A gearmotor swings the tail of an animatronic elephant through a rod. We need the crank between the two, 24 a year.

Datum: the motor shaft's axis, and the face of the mounting plate it comes through.

- Shaft: 12 mm diameter, ending 17.5 mm above the plate, with a 4 mm wide key whose top is 7.5 mm from the axis. It turns at 20 rpm, always the same way.
- The rod must move 48 mm end to end. Its midplane is 29 mm above the plate. Its ball is 12 mm wide, sits on a 5 mm spacer, and is held by an M8 x 25 bolt.
- Rod force: 220 N at most.
- Four screw heads, 5 mm high, stand on the plate at ±28 and ±24 mm.
- A home sensor's face is 38 mm from the axis. It needs steel to pass about 2 mm away once a turn.
- The crank must not creep along the shaft. Damp surroundings.

A stroke of 48 mm means a throw of 24 mm. The rod's midplane, less half the ball and the spacer, puts the crank's top at 18 mm. At 12 mm thick its underside is at 6 mm and clears the screw heads by 1 mm. The bolt then has 8 mm of thread in it, as much as its diameter.

The torque is 220 N x 24 mm = 5.3 N m. On the key's side that is 880 N over about 1.5 x 11.5 mm, or 51 MPa, so S235 is enough. The outline is laser-cut: a 15 mm radius at the shaft, 12 mm at the pin, and tangents between. The pin end reaches 36 mm and passes the sensor at 2 mm, so it needs no separate flag.

The bore is reamed and the keyway broached on the side toward the pin. An M6 set screw from the opposite end stops the crank creeping. Zinc plating keeps off rust.

CAD program (OpenSCAD, mm):

```openscad
// Tail crank. The origin lies on the shaft's axis at the crank's underside, 6 mm above the face of the mounting plate.

$fn = 96;

shaft = 12;
crank = 12;
hub = 15;
end = 12;
pin = 8;
key = [4, 7.8];
throw = 24;
set_screw = 6;
eps = 0.01;

// Two rounds and their tangents.
module arm(a, ra, b, rb) {
    hull() {
        translate(a) circle(ra);
        translate(b) circle(rb);
    }
}

// A laser-cut plate: its outline is the children, its round holes are (x, y, diameter).
module plate(thickness, holes = []) {
    linear_extrude(thickness)
        difference() {
            children();
            for (h = holes)
                translate([h[0], h[1]]) circle(d = h[2]);
        }
}

difference() {
    plate(crank, [[0, 0, shaft], [throw, 0, pin]])
        arm([0, 0], hub, [throw, 0], end);

    translate([0, 0, crank / 2])
        rotate([0, -90, 0])
            cylinder(d = set_screw, h = hub + 1);

    translate([0, -key[0] / 2, -eps])
        cube([key[1], key[0], crank + 2 * eps]);
}
```
